Our hand-set slides have an M8 screw that must turn without shifting lengthwise. The knob holds it from outside the end wall; you design what holds it from inside. The screw has a plain 8 mm journal there. It runs in a brass bush, 11 mm across, that ends flush with the wall's inner face. Leave about 0.2 mm of end play.

Space is short: at the end of its stroke the saddle comes right up to the wall, and its recess, 15 mm wide and 6 mm deep, passes over your part. On one slide of the four the saddle's other side faces the wall, and there a plain bore, 13 mm wide and 25 mm deep, passes over it instead. If someone winds the slide hard against its stop, expect 600 N of thrust. It must not work loose, since lost motion here moves the welding wire. Four slides to a carriage make 1,200 a year.

A plain ring, cross-pinned to the journal, is the smallest thing that can't creep. A set screw would hold by friction only and mark the journal.

The recess sets the length. From 6 mm I take 0.2 mm for end play and 0.3 mm so that the saddle never touches, which leaves 5.5 mm. The outside is 12 mm: it covers the bush's end and clears the recess by 1.5 mm all round. In the 13 mm bore only 0.5 mm is left, so the pin must sit centrally: an end that stood out by 0.5 mm would catch the saddle.

The hole for a 3 mm spring pin lies in the middle of the length, with 1.25 mm of metal on each side. At 600 N the pin presses on two walls of 2 x 3 mm with 50 MPa, which 303 stainless bears easily. Bright bar is reamed to 8 mm and parted off, and the pin hole is drilled in a jig. Small chamfers at both ends of the bore help it onto the screw.

The part in build123d (millimetres):

```python
"""Screw collar. Pinned on the screw inside the slide, where it takes the thrust"""

import math
from collections import namedtuple
from build123d import *

UP = (0, 0, 1)
BACK = (0, 1, 0)
PITCH = {3: 0.5, 4: 0.7, 5: 0.8, 6: 1, 8: 1.25}
LEAD_IN = 0.3
DRILL_POINT = 140
REAM_STOCK = 0.2
Holes = namedtuple("Holes", "kind d depth out at through bore pitch sink", defaults=(False, None, None, None))


def tan(degrees):
    return math.tan(math.radians(degrees))


LEAD_D = 8
COLLAR_D = 12
COLLAR_L = 5.5
KNOB_PIN_D = 3
COLLAR_PIN = Holes("drill", KNOB_PIN_D, COLLAR_D, BACK, [(0, COLLAR_D / 2, COLLAR_L / 2)], True)


def at(point, out=UP, side=None):
    """The place whose z points along out, and whose x along side."""
    return Plane(point, x_dir=side, z_dir=out).location


def core_d(holes):
    return {"tap": holes.d - (holes.pitch or PITCH.get(holes.d, 0)), "ream": round(holes.d - REAM_STOCK, 1), "drill": holes.d}[holes.kind]


def core_depth(holes):
    """How deep the drill's full diameter goes in a blind hole."""
    return holes.depth + {"tap": 2 * (holes.pitch or PITCH.get(holes.d, 0)), "ream": 1, "drill": 0}[holes.kind]


def turned(*outline):
    """The solid that an outline of (radius, z) sweeps about z."""
    with BuildPart() as part:
        with BuildSketch(Plane.XZ):
            Polygon(*outline, align=None)
        revolve(axis=Axis.Z)
    return part.part


def drill(*groups, lead_in=LEAD_IN, tip=DRILL_POINT):
    """Cuts groups of holes out of the part that is being built."""
    for holes in groups:
        r, core, top = holes.d / 2, core_d(holes) / 2, -holes.bore[1] if holes.bore else 0
        outline = [(0, 1), (holes.bore[0] / 2, 1), (holes.bore[0] / 2, top)] if holes.bore else [(0, 0)]
        cone = holes.sink / 2 - r if holes.sink else lead_in * (holes.kind != "drill")
        outline += [(r + cone, top), (r, top - cone)] if cone else [(r, top)]
        outline += [(r, -holes.depth)]
        if not holes.through and core < r:
            outline += [(core, -holes.depth), (core, -core_depth(holes))]
        outline += [(0, -holes.depth if holes.through else -core_depth(holes) - core / tan(tip / 2))]
        shape = turned(*outline)
        with Locations([at(point, holes.out) for point in holes.at]):
            add(shape, mode=Mode.SUBTRACT)


r = LEAD_D / 2
with BuildPart() as part:
    add(turned((r + LEAD_IN, 0), (COLLAR_D / 2, 0), (COLLAR_D / 2, COLLAR_L), (r + LEAD_IN, COLLAR_L), (r, COLLAR_L - LEAD_IN), (r, LEAD_IN)))
    drill(COLLAR_PIN)

result = part.part
```
